- Stiffens the corner between a robot stand's upright column and its foot plate; four stand round the column at 90°.
- Datum: the corner where the column's outside meets the plate's top.
- The column is a steel tube, 108 mm across with a 4 mm wall. The plate is steel, 10 mm thick.
- A fillet weld runs round the column's foot through this corner and must not be interrupted.
- Outward, the plate is free for 95 mm; upward, the column is free for 150 mm, where a cable strap goes round it.
- The column brings 270 N m, rising and falling. If the front and rear pieces took it all, each would press or pull on the plate with about 1.6 kN.
- Welded to both neighbours and coated with them.
- 2,000 a year.

Stress hardly matters here: 1.6 kN over the 49 × 10 mm foot is 3.3 MPa. The piece is there to carry the column's moment further out before the 10 mm plate has to bend, so its length counts. I make it 57 mm long and 150 mm high, narrowing to 19 mm at the top.

It is laser-cut from 10 mm S235, the plate's own steel and thickness, so both can come from the same sheet. The inner corner is cut off by 8 mm, which lets the column's weld run through. At the outer end a 10 mm upright toe gives the weld a square end to run round. Without it the corner would be 76°, still too blunt to melt away.

CAD program (FreeCAD, mm):

```python
"""Gusset, drawn lying flat: from the datum corner x runs outward along the plate and y up the column."""

import FreeCAD as App
import Part
from FreeCAD import Vector

FOOT_T = 10
GUSSET_H, GUSSET_BASE, GUSSET_TOP, GUSSET_TOE, GUSSET_SNIPE = 150, 57, 19, 10, 8

outline = Part.makePolygon([
    Vector(0, GUSSET_SNIPE, 0),
    Vector(GUSSET_SNIPE, 0, 0),
    Vector(GUSSET_BASE, 0, 0),
    Vector(GUSSET_BASE, GUSSET_TOE, 0),
    Vector(GUSSET_TOP, GUSSET_H, 0),
    Vector(0, GUSSET_H, 0),
    Vector(0, GUSSET_SNIPE, 0),
])
gusset = Part.Face(outline).extrude(Vector(0, 0, FOOT_T))

result = gusset
Part.show(result)
```
